In a tabletop robot, this part carries the lower end of an upright lead screw and the motor that drives it through a gear pair. From the screw's axis, with y to the rear: the screw runs in a flanged bearing (16 mm outside, flange 18 x 1 mm) that takes 80 N downward, and up to 80 N upward when the lift runs onto its lower stop or the robot is carried by its top. The motor stands on top with its shaft at (0, 30), a 12 mm boss, and six M3 holes on a 31 mm circle centred at (0, 37), one of them straight to the rear; its screws may enter 3 mm at most. Four M3 standoffs, 20 mm tall, meet the part from below at (±20, -9) and (±22, 55), with the gears between them. A limit switch, 25.5 x 11 mm with two M3 screws 17 mm apart, lies on top at (34, 8). There is room for 37 mm to the left and 55 mm to the right. Thirty are needed a year, for indoor use.

One flat piece can hold both axes, so the gear centres of 30 mm depend on a single part. I cut it by laser from 3 mm aluminium 5052, which needs no tooling for 30 pieces.

The bearing's flange rests on the upper face, so the 80 N downward presses it onto the plate. An upward pull falls on the bond alone: 80 N on π × 16 × 2.7 = 136 mm² is 0.6 MPa, which is little for a retaining compound. Taken across the 40 mm between the front standoffs, 80 × 40 / 4 = 800 N mm acts on about 24 mm of plate beside the seat, some 22 MPa. The seat is reamed to 16.02 mm, with a 0.3 mm lead-in on top.

The motor's boss gets a 12.4 mm hole, and three of its screw holes are used. An M3 x 6 screw with a 0.5 mm washer then enters the gearbox by 2.5 mm, inside its limit.

The outline is a 54 x 79 mm rectangle with a small wing on the right for the switch, whose two holes are tapped M3. Corners are rounded to 4 mm.

The model, in OpenSCAD:

```openscad
// Drive plate; the lead screw's axis stands at (0, 44), and z = 0 is the underside.

$fn = 96;

PLATE_T = 3;
MODULE = 1;
MOTOR_TEETH = 40;
SCREW_TEETH = 20;
LEAD_Y = 44;
JOURNAL_D = 5;
MOTOR_Y = LEAD_Y + MODULE * (MOTOR_TEETH + SCREW_TEETH) / 2;
MOTOR_OFF = 7;
MOTOR_RING = 31;
MOTOR_BOSS = 12;
DRIVE_POSTS = [for (p = [[20, 35], [22, 99]], s = [-1, 1]) [s * p[0], p[1]]];
LEAD_BEARING = [JOURNAL_D, 16, 5, 18, 1];  // F625: bore, outside, width, flange and its thickness
HALL_L = 25.5;
HALL_W = 11;
HALL_PITCH = 17;
LIMIT_AT = [34, 52];
LIMIT_TAP_D = 3;
CLEAR_3 = 3.4;  // ISO 273, medium
FIT = 0.02;     // play of the bonded bearing seat
BREAK = 0.3;    // and its lead-in
CORNER_R = 4;
eps = 0.01;

// Places on a pitch circle.
function ring_of(d, count, first = 0, at = [0, 0]) =
    [for (k = [0 : count - 1])
        let (t = first + 360 * k / count)
        at + d / 2 * [cos(t), sin(t)]];

function hall_holes(at) = [for (s = [-1, 1]) at + [s * HALL_PITCH / 2, 0]];

LEAD_SEAT_D = LEAD_BEARING[1] + FIT;
MOTOR_SCREWS = ring_of(MOTOR_RING, 3, 90, [0, MOTOR_Y + MOTOR_OFF]);  // washers keep them 0.5 short of the 3 that the gearbox allows

front = DRIVE_POSTS[0][1];
x = DRIVE_POSTS[3][0];
rear = DRIVE_POSTS[3][1];
margin = 5;

// Chamfers the mouth of a hole in the top face.
module led_in(z, at, d) {
    translate([at[0], at[1], z - BREAK - eps])
        cylinder(h = BREAK + 2 * eps, r1 = d / 2 - eps, r2 = d / 2 + BREAK + eps);
}

module round_holes(d, places) {
    for (p = places)
        translate(p) circle(d = d);
}

// Rounds outer and inner corners alike.
module rounded(r) {
    offset(r = -r) offset(r = 2 * r) offset(delta = -r) children();
}

module outline() {
    difference() {
        rounded(CORNER_R) union() {
            translate([0, (front + rear) / 2])
                square([2 * (x + margin), rear - front + 3 * margin], center = true);
            translate(LIMIT_AT)  // wing for the lower limit switch
                square([HALL_L + 2, HALL_W + 5], center = true);
        }
        round_holes(LIMIT_TAP_D, hall_holes(LIMIT_AT));
        round_holes(LEAD_SEAT_D, [[0, LEAD_Y]]);
        round_holes(CLEAR_3, concat(DRIVE_POSTS, MOTOR_SCREWS));
        round_holes(MOTOR_BOSS + 0.4, [[0, MOTOR_Y]]);
    }
}

module plate() {
    difference() {
        linear_extrude(height = PLATE_T) outline();
        led_in(PLATE_T, [0, LEAD_Y], LEAD_SEAT_D);
    }
}

plate();
```
